During storage and transport, a motor's ground shaft end must be kept from knocks, dirt and damp by something a fitter can pull off by hand. The end is 32 mm across and reaches 58 mm ahead of the mounting face; at that face the shaft steps up to 35 mm, and a lip seal begins 5 mm behind it, which must not be touched. The guard has to stay on by itself when the motor is handled, and 3,000 are needed a year.

The guard should grip without a fastener, so I mould it in soft TPE as a closed sleeve with walls about 2 mm thick. Its inside is 31.4 mm across near the closed end, 0.6 mm under the shaft. That stretches the rubber by about 2%, enough to hold yet easy to pull off.

The inside widens to 32.4 mm toward the mounting face, then flares to 35.4 mm to pass over the step with 0.1 to 0.2 mm on each side. The same widening lets the mould core draw straight out.

The mouth ends 1.5 mm behind the mounting face, 3.5 mm short of the seal. The closed end stands 2.5 mm ahead of the shaft, so a knock meets rubber and air first. Its outer edge is rounded at 6.5 mm, and a small nib stands in the middle.

The push home sets where the mouth ends. Only soft rubber resists a harder push, and if the closed end is pushed up against the shaft, the mouth moves back 2.5 mm too. A mouth 4 mm behind the mounting face would then reach 6.5 mm, 1.5 mm past where the seal begins. At 1.5 mm (`CAP_MOUTH`) it still covers the step, and stops 1 mm short of the seal even when the cap is pushed right home.

The part in FreeCAD (millimetres):

```python
"""Shaft cap."""

import math

import FreeCAD as App
import Part
from FreeCAD import Vector

CAP_TIP = -62.5
CAP_MOUTH = 1.5  # a cap pushed right home moves back 2.5, and still stops 1 short of the seal
CAP_D = 35.4
CAP_MOUTH_D = 39.4
CAP_WALL = 2
CAP_CORNER = 6.5


def section(points):
    """A half section through corners (radius, z), or (radius, z, rounding) where they are rounded, to revolve."""
    corners = [Vector(p[0], 0, p[1]) for p in points]
    edges = []
    start = last = corners[0]
    for i in range(1, len(points)):
        corner = corners[i]
        if len(points[i]) > 2:
            radius = points[i][2]
            back = (corners[i - 1] - corner).normalize()
            ahead = (corners[(i + 1) % len(corners)] - corner).normalize()
            half = back.getAngle(ahead) / 2
            length = radius / math.tan(half)
            inward = (back + ahead).normalize()
            first = corner + back * length
            middle = corner + inward * (radius / math.sin(half) - radius)
            end = corner + ahead * length
            edges.append(Part.LineSegment(last, first).toShape())
            edges.append(Part.Arc(first, middle, end).toShape())
            last = end
        else:
            edges.append(Part.LineSegment(last, corner).toShape())
            last = corner
    edges.append(Part.LineSegment(last, start).toShape())
    return Part.Face(Part.Wire(edges))


CAP_BORE_D = CAP_D - 2 * CAP_WALL


def cap_inside():
    """Corners (radius, z) of the cap's inside: it grips the shaft's end and flares over the shoulder."""
    return [(0, CAP_TIP + CAP_WALL), (CAP_BORE_D / 2, CAP_TIP + CAP_WALL, CAP_CORNER - CAP_WALL), (CAP_BORE_D / 2 + 0.5, -7, 12),
            (CAP_MOUTH_D / 2 - CAP_WALL - 0.1, 0, 6), (CAP_MOUTH_D / 2 - CAP_WALL, CAP_MOUTH), (0, CAP_MOUTH)]


cap = section([(0, CAP_TIP - 1.3), (1.2, CAP_TIP - 1.3, 1), (3, CAP_TIP, 1.5), (CAP_D / 2, CAP_TIP, CAP_CORNER),
               (CAP_D / 2 + 0.5, -7.5, 12), (CAP_MOUTH_D / 2 - 0.1, -0.5, 8), (CAP_MOUTH_D / 2, CAP_MOUTH),
               (0, CAP_MOUTH)]).revolve(Vector(0, 0, 0), Vector(0, 0, 1), 360)
cap = cap.cut(section(cap_inside()).revolve(Vector(0, 0, 0), Vector(0, 0, 1), 360))

result = cap
Part.show(result)
```
